- The fixed rail of a microscope table's ball guide; it hangs under the table plate.
- Datum: x outward from the face toward the balls, y along the travel from the middle, z up from the plate's underside.
- Hardened race, 100 x 4 x 3, let into face x = 0, y ±50; ball centres at z -9.4.
- Plate: M3 threads at x 8, y ±12 and ±36; 3 mm dowel holes at x 8, y ±24.
- Drive's thrust block on end y -50: M2.5 screws at (x 9.8, z -9.5), (3.5, -3.7); 2.5 dowels at (5.4, -10.3), (9.8, -3.3). Thrust 28 N, and up to about 160 N when the drive runs onto its stop.
- Belt, 6 wide at y -38.5, rises from z -13 at x 6 to -10.5 at x 13.
- Guard sheet: inner face at x 15.5, M2.5 screws at y -18 and 44, z -5.5.
- A cover's walls stand at x over 14.5 up to y -44, and at x over 16.3 up to y -25. A nut passes below z -15, and the hub of the belt's pulley turns below z -13.5 at y -48.5 to -42.5.
- Loads: 40 N sideways; from a hand 27 N down, 126 ahead of the balls' middle; about 9 N from the table's own weight.
- 400 a year.

The rail has to be straight, light and full of accurate holes, so I mill it from 6061 and leave the hardness to the race. The bar is 13 wide, 13 high and 100 long, as long as the race.

The race's seat is 3 deep and 4.05 high. The race is clamped on the lower flank, and the spare 0.05 above it takes the glue. M3 heads sink 8 into the underside, which leaves 5 under them. The screw holes are 3.6, so that the two pressed dowels and not the screws set the rail's place.

The end face carries two M2.5 threads and two reamed holes for the thrust block. A notch 8.5 wide and 4 high lets the belt pass with about 1.5 above it. It starts at x 4, so 1 mm of wall stays behind the race.

From y -24 on, the side steps out to x 15.5 as a seat for the guard. The step begins with a slope, clear of the cover.

CAD program (CadQuery, mm):

```python
"""Y datum rail. The right rail."""

import cadquery as cq

TOP, PLATE_T = 54, 8.5
UNDER = TOP - PLATE_T
GUIDE_GAP = 1
LONG_RACE_L = 100
RACE_H = 4
RACE_T = 3
BOND = 0.05  # each race is clamped on the lower flank of its seat while it is bonded; the glue lies above it
DOWEL_D, DOWEL_IN = 2.5, 4  # of the drives' brackets
BASE_X = (-49.5, 99.5)
BASE_Z = 32.5
Y_BALL_Z = 36.1
Y_RAIL_W, Y_RAIL_MID, Y_RAIL_L = 13, 112, LONG_RACE_L
Y_RAIL_H = UNDER - BASE_Z
Y_RAIL_SCREWS, Y_RAIL_DOWELS, Y_RAIL_IN, Y_RAIL_GRIP = (-36, -12, 12, 36), (-24, 24), 8, 5
Y_RAIL_END_SCREWS, Y_RAIL_END_DOWELS, Y_RAIL_END_TAP = ((110.3, 36), (104, 41.8)), ((105.9, 35.2), (110.3, 42.2)), 5.2
BELT_NOTCH = (4, 4, 8.5)  # from the rail's face, depth, width
RAIL_SHIFT, RAIL_SINK_D = 0.2, 6.2  # the screw holes are this much wider, so that the dowels alone set the rail's place
DATUM_RAIL_X = BASE_X[1] + GUIDE_GAP
Y_SHOULDER = 77.5
PULLEY_HUB_L = 6
SCREW_PULLEY_L = 14
COVER_T = 1
RIGHT_Y = (7, 87)
GUARD_X = (80, 117)
GUARD_WALL_Y, GUARD_SCREWS, GUARD_TAP = RIGHT_Y[1] + 1, ((94, 40), (156, 40)), 5.8
PITCH = {2: 0.4, 2.5: 0.45, 3: 0.5, 4: 0.7, 6: 1}
CLEAR = {2: 2.4, 2.5: 2.9, 3: 3.4}
PRESS = 0.02  # holes for pressed pins are reamed this much under size


def race_seat(ball_z):
    """The heights of the two flanks of a race's seat."""
    return ball_z - RACE_H / 2, ball_z + RACE_H / 2 + BOND


def tapped(body, points, d, depth):
    """Blind tapped holes, drilled 1.5 pitches deeper than they are tapped."""
    return body.pushPoints(points).hole(d, depth).pushPoints(points).hole(d - PITCH[d], depth + 1.5 * PITCH[d])


def reamed(body, points, d, depth):
    """Blind reamed holes, with the end of their drilled holes below."""
    return body.pushPoints(points).hole(d, depth).pushPoints(points).hole(round(d - 0.2, 1), depth + 0.6)


def lead_in(d, size=0.3):
    return cq.Solid.makeCone(d / 2 + size, d / 2, size, dir=cq.Vector(0, 0, -1))


Y_PULLEY_Z = -SCREW_PULLEY_L
BELT_ON_PULLEY = (PULLEY_HUB_L + SCREW_PULLEY_L) / 2
Y_BELT_Y = Y_SHOULDER + Y_PULLEY_Z + BELT_ON_PULLEY


def y_rail():
    """It runs along y; x = 0 faces the base and z = 0 bears on the top plate."""
    low, high = race_seat(Y_BALL_Z - UNDER)
    seat = cq.Workplane("XY", origin=(0, 0, low)).box(RACE_T, Y_RAIL_L, high - low, centered=(False, True, False))
    underside = cq.Workplane(cq.Plane(origin=(0, 0, -Y_RAIL_H), xDir=(0, 1, 0), normal=(0, 0, -1)))
    return (
        cq.Workplane("XY", origin=(0, 0, -Y_RAIL_H))
        .box(Y_RAIL_W, Y_RAIL_L, Y_RAIL_H, centered=(False, True, False))
        .cut(seat)
        .copyWorkplane(underside)
        .pushPoints([(y, Y_RAIL_IN) for y in Y_RAIL_SCREWS])
        .cboreHole(CLEAR[3] + RAIL_SHIFT, RAIL_SINK_D, Y_RAIL_H - Y_RAIL_GRIP)
    )


GUARD_SEAT = GUARD_X[1] - COVER_T - DATUM_RAIL_X
GUARD_HOLES = [(y - Y_RAIL_MID, z - UNDER) for y, z in GUARD_SCREWS]

pad, end = GUARD_WALL_Y - Y_RAIL_MID, Y_RAIL_L / 2
guard_pad = (
    cq.Workplane("XY", origin=(0, 0, -Y_RAIL_H))
    .polyline([(Y_RAIL_W, pad - 4), (GUARD_SEAT, pad), (GUARD_SEAT, end), (Y_RAIL_W, end)])
    .close()
    .extrude(Y_RAIL_H)
)
rail = y_rail().union(guard_pad)

dowels = [(Y_RAIL_IN, y) for y in Y_RAIL_DOWELS]
rail = rail.copyWorkplane(cq.Workplane("XY")).pushPoints(dowels).hole(3 - PRESS)
rail = rail.cut(cq.Workplane("XY").pushPoints(dowels).eachpoint(lambda loc: lead_in(3).moved(loc)))

rail = rail.copyWorkplane(cq.Workplane("XZ", origin=(0, -end, 0)))
rail = tapped(rail, [(x - DATUM_RAIL_X, z - UNDER) for x, z in Y_RAIL_END_SCREWS], 2.5, Y_RAIL_END_TAP)
rail = reamed(rail, [(x - DATUM_RAIL_X, z - UNDER) for x, z in Y_RAIL_END_DOWELS], DOWEL_D, DOWEL_IN)

rail = rail.copyWorkplane(cq.Workplane("YZ", origin=(GUARD_SEAT, 0, 0)))
rail = tapped(rail, GUARD_HOLES, 2.5, GUARD_TAP)

belt_notch = (
    cq.Workplane("XY", origin=(BELT_NOTCH[0], Y_BELT_Y - Y_RAIL_MID, -Y_RAIL_H))
    .box(Y_RAIL_W, BELT_NOTCH[2], BELT_NOTCH[1], centered=(False, True, False))
    .edges("|Z and <X")
    .fillet(2)
)

result = rail.cut(belt_notch)
```
